- Closes the underside of a toy robot's right boot and dresses the toe in a second colour.
- Datum: the boot's middle, on the floor.
- Boot: lower edge at height 9.5 at mid-length, rising to 9.85 at the toe and 9.8 at the heel; half width 20 mm, 39.8 mm to the toe, 35.5 mm to the heel. On the outer side at mid-length a mould gate may stand 0.5 mm below that edge.
- Two wheels, 24 by 5 mm, carry the boot. Their axles lie 13.5 mm toward the other foot at height 12, with the wheels 19 mm in front of and behind the middle. They are fitted first.
- A round pedestal, 40.8 mm across, slides down past the sole to the floor; its axis lies 42 mm toward the other foot.
- A 2.3 mm screw runs front to back, 4 mm outward at height 17, between two bosses 2.4 mm apart.
- The leg tilts 30° about the wheels, inner edge down; only the wheels may touch the floor.
- 90 N pull forward or sideways; 100,000 a year.

With one screw to hold it, the sole needs a stiff path from that screw to its rim. A tongue rises between the two bosses, and a 1.2 mm gusset ties it to the inner and outer rims, so a sideways pull doesn't just bend the tongue.

A forward pull bends the tongue the thin way, where the gusset hardly helps. If the tongue took it alone, even with the tray held level, 90 N over the 11 mm from boss to floor would give 90 × 11 / 2 = 495 N mm; on a section of 8.1 × 2.4² / 6 = 7.8 mm³ that is about 63 MPa, and ABS yields near 40 MPa. So two 1.2 mm ribs, 8 mm apart, stand behind the toe's rim and rise to height 13 inside the boot's 1.6 mm toe wall, which stops them.

The ribs have 0.15 mm of play where they come nearest to that wall. The toe can also tip up 0.4 mm before its rim meets the boot, which lets the tongue's foot go 0.1 mm further. Bent by 0.25 mm in all, the tongue sees at most 3 × 2300 × 2.4 × 0.25 / 11² = 34 MPa, with 2300 MPa for the stiffness of ABS. Even one rib alone, with the whole pull at its top, sees 90 × 3.75 / (1.1 × 9.5² / 6) = 20 MPa.

It is an ABS tray with a 1.6 mm floor, moulded in its colour; a side pin forms the screw's hole. The rim is level and ends 0.05 mm under the boot's edge at mid-length, with a pocket for the gate; the gap opens to about 0.4 mm at toe and heel.

The floor lies at height 2 and its edge is bevelled. At 30° the inner edge stays 0.7 mm off the ground; a square edge would touch. Two slots, 6.2 mm wide and open toward the other foot, let the sole slide up past the fitted wheels.

The toe trim is moulded on and rises to about 16 mm, with shallow notches.

CAD program (build123d, mm):

```python
"""Right sole, drawn as the left one and mirrored. x = 0 is the robot's middle, so the boot's middle lies at x = -42; the floor is z = 0 and the toe points to -y."""

import math
from build123d import *

FRONT, REAR = -1, 1  # the two sides of the seam, which is the plane y = 0
WALL = 1.6
GATE_ROOM = 0.5  # over what is left of a mould's gate
DRAFT, PIN_DRAFT = 1.0, 0.7
FAR = 50  # beyond the skin, front or back
AXLE = (28.5, 12)
BOOT = ((2.7, 3.4), (8, 20, 39.8, 35.5, 42), (13, 19.7, 39.8, 35.3, 41.8), (18, 18.6, 38.6, 34, 41.2), (22.3, 17, 34.3, 30.3, 40.5),
        (25.3, 15.3, 27, 24.3, 39.9), (27, 13.4, 18.5, 17.2, 39.6), (27.6, 12, 11, 10.5, 39.5))
BOOT_Z = 9.5
TOE_TRIM = ((13.8, 1), (13.8, 10.5, 5), (11, 16.6, 3.5), (4, 15.8, 8))  # about the boot's middle
SOLE_Z, SOLE_X, TONGUE_T = 2, 42, 2.4
SOLE_RIB_T, SOLE_RIB = 1.2, ((19.3, SOLE_Z), (19.3, 8.5), (8, 13))  # about the boot's middle; it ties the tongue to both rims
TOE_RIB_X, TOE_RIB_Y, TOE_RIB_Z = 4, (-38.8, -37.6, -28), 13  # either side of the boot's middle; root in the rim, face to the toe wall, end; top
WHEEL_D = 24
WHEEL_W = 5
WHEEL_Y = (-19, 19)
CLEAR = 2.6
LEG_SCREWS = ((49.5, 35.5), (46, 17))  # shin, sole


def tan(degrees):
    return math.tan(math.radians(degrees))


def at(spot, y):
    return Vector(spot[0], y, spot[1])


def symmetric(*half):
    """A whole outline from its +x half, listed from the bottom up."""
    return (*half, *((-p[0], *p[1:]) for p in half[::-1] if p[0]))


def path(outline, grow=0.0):
    """Lines (two points) and arcs (three) round an outline of corners (x, z, radius), grown outward."""
    points = [Vector(*p[:2]) for p in outline]
    hand = math.copysign(1, sum(a.cross(b).Z for a, b in zip(points, points[1:] + points[:1])))
    corners = []
    for k, p in enumerate(points):
        u, v = (p - points[k - 1]).normalized(), (points[(k + 1) % len(points)] - p).normalized()
        turn = math.atan2(u.cross(v).Z, u.dot(v))
        out = Vector(u.Y + v.Y, -u.X - v.X).normalized() * hand
        p, r = p + out * (grow / math.cos(turn / 2)), outline[k][2] if len(outline[k]) > 2 else 0
        if r:
            r = max(r + grow * math.copysign(1, turn * hand), 0.15)
            leg = r * math.tan(abs(turn) / 2)
            corners.append([p - u * leg, p + (v - u).normalized() * (r / math.cos(turn / 2) - r), p + v * leg])
        else:
            corners.append([p])
    runs = []
    for corner, following in zip(corners, corners[1:] + corners[:1]):
        runs += [corner] * (len(corner) > 1) + [[corner[-1], following[0]]]
    return [[(p.X, p.Y) for p in run] for run in runs]


def contour(outline, y, grow=0.0):
    return Wire([(Edge.make_line if len(run) == 2 else Edge.make_three_point_arc)(*(at(p, y) for p in run)) for run in path(outline, grow)])


def prism(outline, y0, y1, grow=0.0, draft=DRAFT):
    """An outline in the x-z plane drawn out from y0 to y1; it narrows on the way by the draft."""
    if not draft:
        return Solid.extrude(Face(contour(outline, y0, grow)), (0, y1 - y0, 0))
    return Solid.make_loft([contour(outline, y0, grow), contour(outline, y1, grow - abs(y1 - y0) * tan(draft))], ruled=True)


def post(spot, d, y0, y1, draft=PIN_DRAFT):
    """A round post or core pin along y, d across at y0; it narrows toward y1 by the draft."""
    base, length = Plane(at(spot, y0), x_dir=(0.6, 0, 0.8), z_dir=(0, y1 - y0, 0)), abs(y1 - y0)
    return Solid.make_cone(d / 2, d / 2 - length * tan(draft), length, base) if draft else Solid.make_cylinder(d / 2, length, base)


def block(x0, x1, y0, y1, z0, z1):
    return Solid.make_box(abs(x1 - x0), abs(y1 - y0), abs(z1 - z0), Plane((min(x0, x1), min(y0, y1), min(z0, z1))))


def both(first, *others):
    """What several solids have in common."""
    for other in others:
        first = Compound(first.intersect(other).solids())
    return first


def less(first, *others):
    return Compound(first.cut(*others).solids())


def half_section(z, x0, x1, depth, lean, full, side):
    """A curve from seam to seam, between an ellipse (full = 2) and a box; it leans in from the seam for draft."""
    points = []
    for k in range(11):
        c, s = math.cos(k * math.pi / 10), abs(math.sin(k * math.pi / 10)) * (k < 10)
        size = (abs(c) ** full + s ** full) ** (1 / full)
        points.append(Vector((x0 + x1) / 2 + ((x1 - x0) / 2 - lean * s / size) * c / size, side * depth * s / size, z))
    return Edge.make_spline(points, [Vector(-lean, way * side * depth, 0) * (math.pi / 10) for way in (1, -1)], parameters=list(range(11)),
                            scale=False)


def footprint(*levels):
    """The boot's outline on the ground, drawn up through levels (z, grow)."""
    _, half, front, rear, middle = BOOT[1]
    rings = [Wire([half_section(z, middle - half - grow, middle + half + grow, depth + grow, 0, full, side)
                   for side, depth, full in zip((FRONT, REAR), (front, rear), BOOT[0])]) for z, grow in levels]
    return Solid.make_loft(rings, ruled=True)


def gate_pocket(grow=0.0):
    """In the sole's rim, under the gates of both leg halves."""
    x = SOLE_X + BOOT[1][1]
    return block(x - 3, x + grow, -2 - grow, 2 + grow, BOOT_Z - 0.05 - GATE_ROOM - grow, BOOT_Z + 1)


def sole():
    """The left sole: a tray under the boot, with the toe trim and a tongue for the leg's lowest screw."""
    top = BOOT_Z - 0.05
    middle = lambda outline: tuple((SOLE_X + p[0], *p[1:]) for p in symmetric(*outline))
    with BuildPart() as trim:
        add(footprint((SOLE_Z + 0.6, 1.5), (top, 1.9), (18, 1.75)))
        add(footprint((0, -1), (top - 1, -1), (top - 0.5, 0.15), (19, 0.3)), mode=Mode.SUBTRACT)
        add(prism(middle(TOE_TRIM), -20, -FAR, draft=0), mode=Mode.INTERSECT)
        notches = [prism(middle(outline), -20, -FAR, draft=0) for outline in (((9.8, 1), (7.3, 7.2, 1)), ((4.6, 13, 1), (7.4, 18)))]
        add(less(Compound(notches), footprint((0, 0.5), (top - 1, 0.85), (top + 2, 1.2), (19, 1.25))), mode=Mode.SUBTRACT)
    with BuildPart() as part:
        add(footprint((SOLE_Z, -1.3), (SOLE_Z + 1.7, 0.4), (top, 0.7)))  # the bevel clears the floor when the legs are spread
        add(trim.part)
        add([footprint((SOLE_Z + WALL, -1.5), (top + 1, -1.3)), gate_pocket()], mode=Mode.SUBTRACT)
        add([block(0, AXLE[0] + WHEEL_D / 2 + 0.6, y - WHEEL_W / 2 - 0.6, y + WHEEL_W / 2 + 0.6, 0, 20) for y in WHEEL_Y], mode=Mode.SUBTRACT)
        with BuildSketch(Plane.XY.offset(LEG_SCREWS[1][1] + 3.6)):
            with Locations((LEG_SCREWS[1][0], 0)):
                Rectangle(8, TONGUE_T - 0.1)
        extrude(amount=SOLE_Z + 1 - LEG_SCREWS[1][1] - 3.6, taper=-0.5)
        with BuildSketch(Plane.XY.offset(SOLE_Z + 1)):
            with Locations((SOLE_X, 0)):
                Rectangle(2 * BOOT[1][1], SOLE_RIB_T)
        add(both(extrude(amount=SOLE_RIB[-1][1], taper=0.5, mode=Mode.PRIVATE), prism(middle(SOLE_RIB), -3, 3, draft=0)))
        # two ribs that the boot's toe wall stops when the sole is pulled forward
        root, face, end = TOE_RIB_Y
        with BuildSketch(Plane.XY.offset(SOLE_Z + 1)):
            with Locations((SOLE_X - TOE_RIB_X, (root + end) / 2), (SOLE_X + TOE_RIB_X, (root + end) / 2)):
                Rectangle(SOLE_RIB_T, end - root)
        ribs = extrude(amount=TOE_RIB_Z - SOLE_Z - 1, taper=0.5, mode=Mode.PRIVATE)
        add(less(ribs, block(SOLE_X - 8, SOLE_X + 8, -FAR, face, top - 0.2, 20)))  # leaves room for the toe wall
        add(post(LEG_SCREWS[1], CLEAR, -3, 3, 0), mode=Mode.SUBTRACT)
    return part.part


piece = sole()

with BuildPart() as twin:
    add(piece)
    mirror(about=Plane.YZ, mode=Mode.REPLACE)

result = twin.part
```
